Please design the end of a toy dinosaur's tail. It hangs on one upright pin and swings freely about ±10° as the toy walks.

Datum is the middle of that pin:
- The pin tapers from 5.0 mm, 12.3 mm above, to 4.4 mm, 11.4 mm below. It goes in from above once this part is in place. Its head and a screw then hold it in the segment in front, where it sits loosely. All the slack of the joint should stay there.
- The segment in front is a hollow oval. Its sides end level with the pin. Only two tongues, above and below and about 11 mm wide, reach 5 mm behind the pin, where the oval is 20 × 17 mm inside.
- Behind the pin there is room for 60 mm.

The shape should finish the tail's taper. A child of three may pull it with 67 N or fall on it, so no sharp point. It should be light, as it is only dragged along. Yearly need: 100,000.

Lightness and a blunt end decide this part. It is a hollow ABS cone with 1.5 mm walls, reaching about 33 mm behind the pin. The room inside stops short of the end, which is closed, about 4 mm across and rounded.

The front is an oval of 20 × 17 mm, ahead of the pin and inside the wider part of the neighbour. Where the neighbour's tongues end, this part has shrunk to about 17 × 14 mm, which leaves room to swing. The front rim also falls back on both sides of the pin.

The holes are 5.0 mm above and 4.6 mm below, to follow the pin's taper. Each leaves about 0.1 mm, so the tip moves with the pin and the slack stays in front. A 67 N pull presses on two 1.5 mm walls: 67 / (2 × 1.5 × 4.6) = 5 MPa.

The core draws out of the open front, and two slides form the holes. The pin stands square to the core, so the holes stay round.

The model, in CadQuery:

```python
"""Tail tip."""

import math
import cadquery as cq

TAIL_RINGS = [(-101, 16, 4, 10, 8.4), (-121.5, 13.7, 0, 6.7, 5.5), (-138.6, 14.5, 0, 2.2, 2.1)]
TAIL_JOINT, TAIL_LUG, TAIL_RELIEF, RING_WALL = (-106, 15.2, 4), 9.4, 16, 1.5
TAIL_PIN = (4.4, 5)  # the two rear joints hang loosely on tapered pins, whose screws lie in wells
TAIL_SEATS = (-11.4, 12.3)  # the faces on which the heads of pins and screws lie, along each pivot


def leaning(x, z, lean):
    return cq.Location((x, 0, z), (0, 1, 0), -lean)


def ring_body(wall=0.0):
    """A tail segment's cone, or the room inside it; the tip's room stops short of the point."""
    rows = list(TAIL_RINGS)
    if wall:
        rows[-1] = (rows[-1][0] + 4, rows[-1][1] - 0.3, 0, 3.1, 2.8)
    frame = leaning(*TAIL_JOINT)
    sections = []
    for way, (x, z, lean, half, high) in zip((0.5, 0, -0.5), rows):
        start = way if wall else 0
        section = cq.Workplane("YZ", origin=(start, 0, 0)).ellipse(half - wall, high - wall).val()
        sections.append(section.moved(frame.inverse * leaning(x, z, lean)))
    return cq.Workplane(obj=cq.Solid.makeLoft(sections))


def ring_relief():
    """A segment's rims fall back from its pivot lugs, so that the joint can swing."""
    lug = TAIL_LUG / 2 + 0.8
    relief = math.tan(math.radians(TAIL_RELIEF))
    edge = [(40, 60), (-60 * relief, 60), (-lug * relief, lug + 0.4), (lug, lug - 0.5)]
    outline = edge + [(x, -y) for x, y in reversed(edge)]
    return (
        cq.Workplane("XY")
        .polyline(outline)
        .close()
        .extrude(60, both=True)
        .edges(cq.selectors.BoxSelector((lug - 0.5, -lug, -1), (lug + 0.5, lug, 1)))
        .fillet(lug - 1.4)
    )


# The pivot holes, from inside the room outward
lower_hole = cq.Workplane("XY", origin=(0, 0, TAIL_SEATS[0] + 4.2 + 3.2)).circle((TAIL_PIN[0] + 0.2) / 2).extrude(-33.2)
upper_hole = cq.Workplane("XY", origin=(0, 0, TAIL_SEATS[1] - 4.2 - 3.2)).circle(TAIL_PIN[1] / 2).extrude(33.2)

result = (
    ring_body()
    .faces("<X")
    .edges()
    .fillet(1.2)
    .cut(ring_body(RING_WALL))
    .cut(ring_relief())
    .cut(upper_hole)
    .cut(lower_hole)
)
```
